- Fixed end for the extension spring that balances a mower's deck.
- Datum: the point on a level steel hood, 2 mm thick, right under the spring's front hook; x outboard, y rearward.
- Hook: 2.8 mm wire, 25.4 mm above the datum. It pulls rearward with up to 264 N, in every position of the deck.
- The spring is 22 mm across and lies along y, behind the hook.
- The hood is flat to 5 mm outboard and at least 60 mm inboard.
- A moving rod passes 12 mm outboard; the engine's air cleaner hangs 62 mm above the hood.
- The anchor must be removable. Vibration, wet clippings.
- 20 a year.

The pull acts 25.4 mm above the hood and tips the anchor rearward with 264 N × 25.4 mm = 6.7 N m. An upright plate in line with the spring takes this on edge: 54 mm long and 3 mm thick, it sees about 5 MPa at its foot.

One bend in S235 gives plate and foot together. The foot turns inboard, away from the moving rod. Two M6 screws hold it, 4 and 34 mm ahead of the hook. Tipping about the rear edge loads the front one with about 6.7 N m / 42 mm = 160 N.

The hook's hole is 6 mm, easy to thread the wire through, and 5 mm of metal remains behind it. That shears at 264 / (2 × 5 × 3) = 9 MPa. The upright slopes down toward the front, where nothing needs its height, and ends 33 mm above the hood. It is tumbled and powder coated.

CAD program (FreeCAD, mm):

```python
"""Spring anchor. The origin lies on the hood, under the hole for the spring's hook."""

import math
import FreeCAD as App
import Part
from FreeCAD import Vector

X = Vector(1, 0, 0)
Y = Vector(0, 1, 0)
Z = Vector(0, 0, 1)
CLEAR = {3: 3.4, 4: 4.5, 5: 5.5, 6: 6.6, 8: 9, 10: 11}  # ISO 273 clearance holes
POST_Y = (210, 825)
POST_STEP = 12
PIVOT_Z = (58, 58 + POST_STEP)
DECK_TOP = 152
APRON_T = 2
CRANK_L = 70
CRANK_RISE = 40
CRANK_X = 230
CRANK_T = 5
ROD_RISE = 95
LIFT_STUD = 342
ANCHOR_L, ANCHOR_T, ANCHOR_HOLE, ANCHOR_EDGE, ANCHOR_BOLTS = 54, 3, 6, 8, ((-19, -4), (-19, -34))


def sin(degrees):
    return math.sin(math.radians(degrees))


def cos(degrees):
    return math.cos(math.radians(degrees))


def polar(r, degrees):
    return r * cos(degrees), r * sin(degrees)


CRANK_DY, CRANK_DZ = polar(CRANK_L, CRANK_RISE)
AXLES = [(y + CRANK_DY, z + CRANK_DZ) for y, z in zip(POST_Y, PIVOT_Z)]
ROD_PINS = [Vector(CRANK_X + CRANK_T, y, z) + Vector(0, *polar(CRANK_L, ROD_RISE)) for y, z in AXLES]  # the two pins that carry the moving rod
LIFT_AT = ROD_PINS[0] + (ROD_PINS[1] - ROD_PINS[0]).normalize() * LIFT_STUD


def outline(corners):
    """A polygon; each corner is a point and its radius."""
    bends = []
    for i, (p, r) in enumerate(corners):
        if r:
            a = (corners[i - 1][0] - p).normalize()
            b = (corners[(i + 1) % len(corners)][0] - p).normalize()
            half = a.getAngle(b) / 2
            reach = r / math.tan(half)
            middle = p + (a + b).normalize() * (r / math.sin(half) - r)
            bends.append((p + a * reach, middle, p + b * reach))
        else:
            bends.append((p, None, p))
    edges = []
    for i, (start, middle, end) in enumerate(bends):
        if middle is not None:
            edges.append(Part.Arc(start, middle, end).toShape())
        edges.append(Part.LineSegment(end, bends[(i + 1) % len(bends)][0]).toShape())
    return Part.Face(Part.Wire(edges))


root, high, front = -1.5 * ANCHOR_T, LIFT_AT.z - DECK_TOP - APRON_T, ANCHOR_EDGE - ANCHOR_L
toe, top = ANCHOR_BOLTS[0][0] - 9, high + ANCHOR_EDGE

foot = outline([
    (Vector(toe, front, 0), 5),
    (Vector(root, front, 0), 0),
    (Vector(root, ANCHOR_EDGE, 0), 0),
    (Vector(toe, ANCHOR_EDGE, 0), 5),
]).extrude(Z * ANCHOR_T)

# A square bend, with the sheet's thickness as its inner radius
bend = outline([
    (Vector(root, front, 0), 0),
    (Vector(root, ANCHOR_EDGE, 0), 0),
    (Vector(root, ANCHOR_EDGE, ANCHOR_T), 0),
    (Vector(root, front, ANCHOR_T), 0),
]).revolve(Vector(root, front, 2 * ANCHOR_T), Y * -1, 90)

inner = root + ANCHOR_T
flange = outline([
    (Vector(inner, front, 2 * ANCHOR_T), 0),
    (Vector(inner, ANCHOR_EDGE, 2 * ANCHOR_T), 0),
    (Vector(inner, ANCHOR_EDGE, top), 7),
    (Vector(inner, -ANCHOR_EDGE, top), 7),
    (Vector(inner, front, ANCHOR_T + 14), 3),
]).extrude(X * ANCHOR_T)

anchor = foot.multiFuse([bend, flange]).removeSplitter()
for x, y in ANCHOR_BOLTS:
    anchor = anchor.cut(Part.makeCylinder(CLEAR[6] / 2, ANCHOR_T + 2, Vector(x, y, -1), Z))
anchor = anchor.cut(Part.makeCylinder(ANCHOR_HOLE / 2, ANCHOR_T + 2, Vector(inner - 1, 0, high), X))

result = anchor
Part.show(result)
```
